This piece carries one folding rotor arm on a drone's cage; 2,400 a year. Datum: where the arm's axis meets its bearing face, x outward, z up. Plates at z -82 and z 48 hold it, each with M4 screw holes at x -8.2, y ±46, and 4.2 mm locating holes at y ±36. A tank lies behind x -16.5, with a groove 26 wide at y 0, back to x -45, for leads and tongue. The arm's knuckle, 22 wide, turns on a 6 mm cross pin at x 22.5, z -37. Full thrust presses its flange on the plane x 0, over y ±25 and z -18 to 31, with 51 N m. A steel tongue 3 thick and 18.4 wide enters at z 19.5, with three leads below it, 11 wide together. Two latch bolts, 3 thick, slide sideways behind the face, fronts at x -9, moved by finger pads at y ±33, z -5. Each opens 4 mm outward, against a spring that seats on this piece at y ±49. The folded arm stops against x 14, z -51. Expect spray and hosing.

Lugs, ribs, bolt guides and an opening in one piece suit a mould at 2,400 a year. Glass-filled nylon gives the stiffness.

The panel is 3 mm thick, 104 wide and hollow behind. Two spines, 4.4 mm thick, run from plate to plate beside the opening and take the arm's push. They are 15 mm deep, cut back to 9 where the bolts cross.

The opening is 19.4 wide. A 4.5 mm bridge parts tongue from leads, and its back is rounded so that it does not chafe them. Small lips behind the bolts keep these from tipping as the tongue pushes in.

The lugs are 4.4 mm thick and 22.4 apart. Their bore is reamed in one pass after moulding, so that it lines up. A ledge between them stops the folded arm. Pegs of 4 mm locate the piece in both plates, and holes for brass inserts take the M4 screws.

CAD program (CadQuery, mm):

```python
"""Upright."""

from math import cos, radians, tan
import cadquery as cq

CAGE_BOTTOM, CAGE_TOP, CAGE_R = 221, 351, 168
DRAFT = 1
ROOT_X, ROOT_Z = 162.5, 303
UPRIGHT_HALF, UPRIGHT_DEPTH, UPRIGHT_WALL, UPRIGHT_FLANGE = 52, 15, 3, 4
UPRIGHT_LOW, UPRIGHT_HIGH = CAGE_BOTTOM - ROOT_Z, CAGE_TOP - ROOT_Z
LAND_LOW, LAND_HIGH = -54, 36  # the flat on which the arm's flange and the pads lie
INSERT_X, INSERT_Y, INSERT_D, INSERT_L = -8.2, 46, 5, 8
PEG_Y = 36
PEG_D = 4
PEG_H = 2
WINDOW_HALF, WINDOW_LOW, WINDOW_HIGH, BRIDGE_Z, BRIDGE_H = 9.7, -21, 32.5, 13, 4.5  # the leads pass under the bridge, the tongue over it
SPINE_T, RIB_T = 4.4, 3  # a spine runs from end to end on each side of the window
PIN_X, PIN_Z, PIN_D = 22.5, -37, 6
KNUCKLE_R = 8.5
LUG_Y = 11.2
LUG_T = 4.4
LUG_LEAD_IN = 0.8
LEDGE_DROP = 14
LEDGE_T = 4
PIN_CHAMFER = 0.5
CATCH_Z, CATCH_TRAVEL, CATCH_SPARE, SECOND_SPARE = -5, 4, 1.5, 0.3  # the spare travel of the first bolt, and of the second, lies inward
TONGUE_Z = 19.5
TONGUE_HALF = 5
BOLT_T = 3.04
BOLT_HALF = 6
BOLT_X = -9
BOLT_TAIL = 38
BOLT_LEG = 9
KEEPER_Y, KEEPER_W, KEEPER_H, KEEPER_PLAY, BOLT_ENTRY = 13.8, 4, 2, 0.25, 3.5
KEEPER_X, KEEPER_Z = BOLT_X - BOLT_T - KEEPER_PLAY, TONGUE_Z - BOLT_HALF
STEM_Y, STEM_W, STEM_H = 33, 7, 9
SPRING_SEAT = 49


def slope(angle):
    return tan(radians(angle))


def outline(points, plane="XY", offset=0):
    """A sketch with these corners; a third number rounds that corner."""
    corners = [p[:2] for p in points]
    sketch = cq.Sketch().polygon(corners + corners[:1])
    for x, y, r in (p for p in points if len(p) == 3):
        sketch = sketch.reset().vertices(cq.selectors.NearestToPointSelector((x, y, 0))).fillet(r)
    return cq.Workplane(plane).workplane(offset=offset).placeSketch(sketch.reset())


def upright_shell(inset=0):
    """The curved panel with its flat land; inset by the wall, its inside."""
    back, front = -UPRIGHT_DEPTH - inset, 10
    half = UPRIGHT_HALF + inset
    narrow = half - (front - back) * slope(DRAFT)
    low, height = UPRIGHT_LOW - inset, UPRIGHT_HIGH - UPRIGHT_LOW + 2 * inset
    plan = outline([(back, -half), (front, -narrow), (front, narrow), (back, half)], "XY", low)
    land = outline([(-inset, LAND_LOW - inset / 2), (7 - inset, LAND_LOW - 7 - inset / 2), (7 - inset, LAND_HIGH + 5 + inset / 2), (-inset, LAND_HIGH + inset / 2)], "XZ")
    cage = cq.Workplane("XY", origin=(-ROOT_X, 0, low)).circle(CAGE_R - inset).extrude(height)
    return plan.extrude(height).intersect(cage).cut(land.extrude(half + 5, both=True))


def upright_room():
    """The hollow behind the panel: pockets between its ribs, and the channels in which the bolts slide between those ribs and their lips."""
    top, low, side, back = UPRIGHT_HIGH - UPRIGHT_FLANGE, UPRIGHT_LOW + UPRIGHT_FLANGE, SPRING_SEAT + 0.2, -UPRIGHT_DEPTH - 1
    boss_y, boss_h = INSERT_Y - 6, INSERT_L + 3 - UPRIGHT_FLANGE
    under, throat, over = CATCH_Z - BOLT_HALF - 0.25, KEEPER_Z - 0.25, TONGUE_Z + BOLT_HALF + 0.25
    ribs = [(boss_y, 55, top - boss_h, 55), (boss_y, 55, -90, low + boss_h), (WINDOW_HALF, WINDOW_HALF + SPINE_T, -90, 55), (23, 23 + RIB_T, -90, 55),  # y0, y1, z0, z1
            (12, 55, over + 0.2, over + 0.2 + RIB_T), (12, 24, throat - RIB_T, throat), (25, 55, 3, 3 + RIB_T), (25, 55, under - 2, under + 1.2), *((-1, 55, z, z + RIB_T) for z in (-34, -58))]
    reach, entry = BOLT_TAIL + CATCH_TRAVEL + 0.6, BOLT_TAIL - BOLT_LEG - BOLT_ENTRY - 0.4

    def channel_corners(d):
        """The corners of the channel, drawn in by d on every side."""
        half = [(reach - d, over - d), (reach - d, under + d), (entry + d, under + d), (entry + d, throat + d)]
        return half + [(-y, z) for y, z in half[::-1]]

    room = (
        cq.Workplane("YZ", origin=(back, 0, (top + low) / 2))
        .rect(2 * side, top - low)
        .extrude(UPRIGHT_DEPTH + 5, taper=DRAFT)
        .intersect(upright_shell(UPRIGHT_WALL))
    )
    for y0, y1, z0, z1 in ribs:
        for way in (-1, 1):
            rib = (
                cq.Workplane("YZ", origin=(3, way * (y0 + y1) / 2, (z0 + z1) / 2))
                .rect(y1 - y0, z1 - z0)
                .extrude(-(UPRIGHT_DEPTH + 5), taper=0.7)
            )
            room = room.cut(rib)
    depth = BOLT_X - back
    channel = (
        cq.Workplane("YZ", origin=(back, 0, 0))
        .polyline(channel_corners(0)).close()
        .workplane(offset=depth)
        .polyline(channel_corners(depth * slope(0.6))).close()
        .loft(ruled=True)
    )
    lips = keeper_face(RIB_T / 2).extrude(-(KEEPER_X - back), taper=DRAFT).mirror("XZ", union=True)
    return room.union(channel).cut(lips)


def keeper_face(root):
    """The front of a lip, from so far under the bolts' heads."""
    return (
        cq.Workplane("YZ", origin=(KEEPER_X, KEEPER_Y + KEEPER_W / 2, KEEPER_Z + (KEEPER_H - root) / 2))
        .rect(KEEPER_W, KEEPER_H + root)
    )


def keeper_ways():
    """The mould reaches the lips through two small windows, which the arm's flange covers."""
    root, length = 0.6, 1 - KEEPER_X
    spread = 2 * length * slope(3)
    return (
        keeper_face(root)
        .workplane(offset=length)
        .rect(KEEPER_W + spread, KEEPER_H + root + spread)
        .loft(ruled=True)
        .mirror("XZ", union=True)
    )


def upright_windows():
    """The window of leads and tongue, with a bridge between them that is rounded behind, and the slots of the pads' stems."""
    behind = -UPRIGHT_WALL - 0.2
    window = outline([(-WINDOW_HALF, WINDOW_LOW, 3), (WINDOW_HALF, WINDOW_LOW, 3), (WINDOW_HALF, WINDOW_HIGH - 2.5, 2), (TONGUE_HALF, WINDOW_HIGH, 2),
                      (-TONGUE_HALF, WINDOW_HIGH, 2), (-WINDOW_HALF, WINDOW_HIGH - 2.5, 2)], "YZ", behind)
    bridge = outline([(3, BRIDGE_Z - BRIDGE_H / 2), (3, BRIDGE_Z + BRIDGE_H / 2), (-UPRIGHT_WALL, BRIDGE_Z + BRIDGE_H / 2, 2), (-UPRIGHT_WALL, BRIDGE_Z - BRIDGE_H / 2, 2)], "XZ")
    part = window.extrude(5).cut(bridge.extrude(WINDOW_HALF + 1, both=True))
    for way, spare in ((1, CATCH_SPARE), (-1, SECOND_SPARE)):
        slot = (
            cq.Workplane("YZ", origin=(behind, way * (STEM_Y + (CATCH_TRAVEL - spare) / 2), CATCH_Z))
            .rect(STEM_W + CATCH_TRAVEL + spare, STEM_H + 0.6)
            .extrude(5)
            .edges("|X")
            .fillet(1)
        )
        part = part.union(slot)
    return part


def upright_outside():
    """The panel with its pegs, the two lugs of the hinge, and the ledge on which the folded arm stops."""
    peg = (
        cq.Workplane("XZ")
        .polyline([(0, 0), (PEG_D / 2, 0), (PEG_D / 2 - 0.03, PEG_H - 0.6), (PEG_D / 2 - 0.6, PEG_H), (0, PEG_H)])
        .close()
        .revolve(360, (0, 0, 0), (0, 1, 0))
    )
    a = radians(32)
    lug = [(-1, PIN_Z + KNUCKLE_R + (PIN_X + 1) * slope(DRAFT)), (PIN_X + KNUCKLE_R, PIN_Z + KNUCKLE_R - 0.15, KNUCKLE_R - 0.3),
           (PIN_X + KNUCKLE_R, PIN_Z - KNUCKLE_R * tan(radians(45) - a / 2), KNUCKLE_R - 0.3), (-1, PIN_Z - KNUCKLE_R / cos(a) - (PIN_X + 1) * tan(a))]
    lug_side, tip = outline(lug, "XZ"), PIN_X + KNUCKLE_R
    lead_in = outline([(tip - 2.5, -LUG_Y), (tip, -LUG_Y - LUG_LEAD_IN - 0.2), (tip, LUG_Y + LUG_LEAD_IN + 0.2), (tip - 2.5, LUG_Y)], "XY", PIN_Z)
    lugs = (
        cq.Workplane("YZ", origin=(-2, 0, PIN_Z))
        .pushPoints([(way * (LUG_Y + LUG_T / 2), 0) for way in (-1, 1)])
        .rect(LUG_T + 0.4, 90)
        .extrude(40, taper=0.6)
        .intersect(lug_side.extrude(20, both=True))
        .cut(lead_in.extrude(KNUCKLE_R + 1, both=True))
    )
    ledge = (
        cq.Workplane("YZ", origin=(-1, 0, PIN_Z - LEDGE_DROP))
        .rect(2 * LUG_Y + 3, LEDGE_T)
        .extrude(PIN_X - KNUCKLE_R + 1, taper=DRAFT)
    )
    part = upright_shell().union(lugs).union(ledge)
    for z, turn in ((UPRIGHT_LOW, 180), (UPRIGHT_HIGH, 0)):
        for y in (-PEG_Y, PEG_Y):
            part = part.union(peg.rotate((0, 0, 0), (1, 0, 0), turn).translate((INSERT_X, y, z)))
    return part


def insert_holes():
    low, high = (
        cq.Workplane("XY", origin=(INSERT_X, 0, z))
        .pushPoints([(0, -INSERT_Y), (0, INSERT_Y)])
        .circle(INSERT_D / 2)
        .extrude(length)
        for z, length in ((UPRIGHT_LOW, INSERT_L + 1), (UPRIGHT_HIGH, -INSERT_L - 1))
    )
    return low.union(high)


def make_upright():
    part = upright_outside()
    for hollow in (upright_room(), upright_windows(), keeper_ways(), insert_holes()):
        part = part.cut(hollow)
    pin = cq.Workplane("XZ", origin=(PIN_X, 0, PIN_Z)).circle(PIN_D / 2).extrude(20, both=True)
    pin_lead_in = cq.Solid.makeCone(  # lead-in of the pin
        PIN_D / 2 + PIN_CHAMFER, PIN_D / 2 - 0.1, PIN_CHAMFER + 0.1,
        cq.Vector(PIN_X, -LUG_Y - LUG_T, PIN_Z), cq.Vector(0, 1, 0),
    )
    return part.cut(pin).cut(cq.Workplane(obj=pin_lead_in))


result = make_upright()
```
